If a robot's base axis runs away, a sliding steel pin of 30 mm diameter hits this buffer end-on and must be brought to rest. The energy is about 930 J with full payload and the drive cut off. The force may not pass 33 kN, because the rail and castings behind it are sized for that.

The buffer sits in a steel rail 20 mm thick. Its pocket is 20.2 mm wide and 14 mm deep, open above and below, and the pin first touches 68 mm from the pocket's floor. The slot ahead of the pocket is 30.4 mm wide. The buffer is glued into the pocket. The pin has a collar of 56 mm diameter above the rail and another below, 20.6 mm apart, and both reach 13 mm ahead of the pin over the buffer.

It is thrown away after every hit, and the customer pays for the new one, so it has to be cheap. One at each end of the rail: 800 a year.

A rubber or plastic block pushes harder the further it is squeezed, so its peak lies far above its mean. A metal tube that folds pushes almost evenly, which uses the 33 kN limit best.

I saw it from drawn 6061-T6 tube, 20 mm outside with a 2 mm wall. The metal section is π × 18 × 2 = 113 mm², and at a typical 276 MPa it yields at 31 kN, just under the limit. At the alloy's tensile strength of 310 MPa it would bear 35 kN, so the first peak, before the tube folds, may pass the limit. I expect it to fold at about 28 kN. Then 930 J needs 33 mm of the 54 mm that stand free. First peak, folding force and usable stroke must be proved by a crush test.

In a 20 mm rail the folds have no room. When the free 54 mm are squeezed to 21 mm, the metal takes up 113 × 54 / 21 = 291 mm² on average, and a solid 20 mm bar has only 314 mm², so the tube must swell. The pin's collars leave it 0.6 mm of height for that. They would jam on the folds, and the force could pass 33 kN. So I've asked the designers of the rail and the pin for a rail 30 mm thick instead of 20 and a gap of 30.6 mm between the collars, with the tube at mid-height. The upper collar lies on the rail, so that gives the folds 5 mm above and 5.6 mm below, about the 5.2 mm that the slot gives them on each side. The rail must grow downward, because the lug that pushes the pin passes only 6 mm above the upper collar. I've asked the base's designer to put the rail's seats 10 mm lower, and to take the recess for the collars in the base's wall 10 mm lower. That alone would leave only about 3 mm of wall at the recess's lower edge, so the wall must be 7 mm thicker on the inside there. The rail's screws, and the dowel sleeves round them that take the blow, become 10 mm longer. They must also stand 20 mm nearer to the rail's ends, in the rail and in the base. Where they are now, the pin's lower collar strikes the base's boss under a screw when the tube is squeezed by only 21 mm, and 28 kN has then taken just 590 J. Moved, they leave the pin about 40 mm for the 33 mm that it needs. The buffer keeps its shape. While its glue sets, a 5 mm strip under it holds it at the rail's mid-height. It mustn't be fitted in a 20 mm rail. The crush test must be done in that rail, with the pin and its collars.

The length is 68 mm, with 14 mm in the pocket to keep the tube straight while it folds. Both ends are plain saw cuts, so a spare costs little more than the stock.

CAD program (OpenSCAD, mm):

```openscad
// A1 buffer. z = 0 is the pocket's mouth; the pocket's floor is at z = -14, and the pin comes from +z.

$fn = 96;

a1_buffer = [20, 54, 14];  // diameter, free, seated
a1_buffer_wall = 2;
eps = 0.01;

module disc(diameter) {
    circle(d = diameter);
}

module stop_buffer(free, seated) {
    translate([0, 0, -seated])
        linear_extrude(height = free + seated)
            children();
}

stop_buffer(a1_buffer[1], a1_buffer[2])
    difference() {
        disc(a1_buffer[0]);
        disc(a1_buffer[0] - 2 * a1_buffer_wall);
    }
```
